Design the housing that holds the lower bearings of a lift's ball screw. It stands on an 8 mm deck with a 32 mm hole on the screw's axis. Taking the deck's top as zero, a pair of 12 × 28 × 8 angular-contact bearings lies between 2 and 18 mm, and a 22 mm locknut turns with the screw from -2 to 2 mm.

A cap closes the top. Its 27.9 mm nose reaches 1.74 mm below its flange and presses on the outer rings through a 0.3 mm shim. Four M4 screws on a 43 mm circle come up through the deck and pull the cap down. The screw turns at up to 1,200 rpm and pushes with up to 2,000 N, mostly downward. A motor bracket comes within 28 mm of the axis. We build 60 a year.

The bearings set the screw's axis, so the seat and the spigot that finds the deck's hole must be concentric. That makes it a turned piece, in 6061, with the bearing seat cut first.

A 3 mm spigot enters the 32 mm hole with 0.04 mm of play. The bore below the bearings is 24 mm: it clears the locknut by 1 mm all round and leaves a ledge under the outer ring, 1.5 mm wide after its chamfer. The ring's own 0.3 mm corner leaves 1.2 mm of that in contact. Downward thrust goes through this ledge into the deck, at 2,000 N / 99 mm² = 20 MPa.

The 28 mm seat runs on to the top at 20 mm, which is 2 mm above the bearings and guides the cap's nose. The outside is 52 mm. That leaves about 2 mm of metal outside the four 4.5 mm holes and stays 2 mm short of the motor bracket. The screws pass right through, so the housing needs no threads.

The part in OpenSCAD (millimetres):

```openscad
// Screw support.

$fn = 96;

LEAD_IN = 0.5;
PILOT_PLAY = 0.04;
SPIGOT_H = 3;
CLEARANCE = 4.5;  // M4
SUPPORT_D = 52;
SUPPORT_H = 20;
SUPPORT_PILOT = 32;
SUPPORT_LIP = 2;
SUPPORT_BORE = 24;
SUPPORT_CIRCLE = 43;
SCREW_BEARING_OUTSIDE = 28;

eps = 0.01;

// Half section (r, z) of the turned piece. Every outer corner gets a lead-in.
module section() {
    spigot_r = (SUPPORT_PILOT - PILOT_PLAY) / 2;
    outer_r = SUPPORT_D / 2;
    seat_r = SCREW_BEARING_OUTSIDE / 2;
    bore_r = SUPPORT_BORE / 2;

    polygon([
        // spigot
        [spigot_r - LEAD_IN, -SPIGOT_H],
        [spigot_r, -SPIGOT_H + LEAD_IN],
        [spigot_r, 0],
        // flange
        [outer_r - LEAD_IN, 0],
        [outer_r, LEAD_IN],
        [outer_r, SUPPORT_H - LEAD_IN],
        [outer_r - LEAD_IN, SUPPORT_H],
        // bearing seat
        [seat_r + LEAD_IN, SUPPORT_H],
        [seat_r, SUPPORT_H - LEAD_IN],
        [seat_r, SUPPORT_LIP],
        // lip
        [bore_r + LEAD_IN, SUPPORT_LIP],
        [bore_r, SUPPORT_LIP - LEAD_IN],
        [bore_r, -SPIGOT_H + LEAD_IN],
        [bore_r + LEAD_IN, -SPIGOT_H]
    ]);
}

module support_holes() {
    for (angle = [45 : 90 : 315])
        rotate([0, 0, angle])
            translate([SUPPORT_CIRCLE / 2, 0, -eps])
                cylinder(d = CLEARANCE, h = SUPPORT_H + 2 * eps);
}

difference() {
    rotate_extrude() section();
    support_holes();
}
```
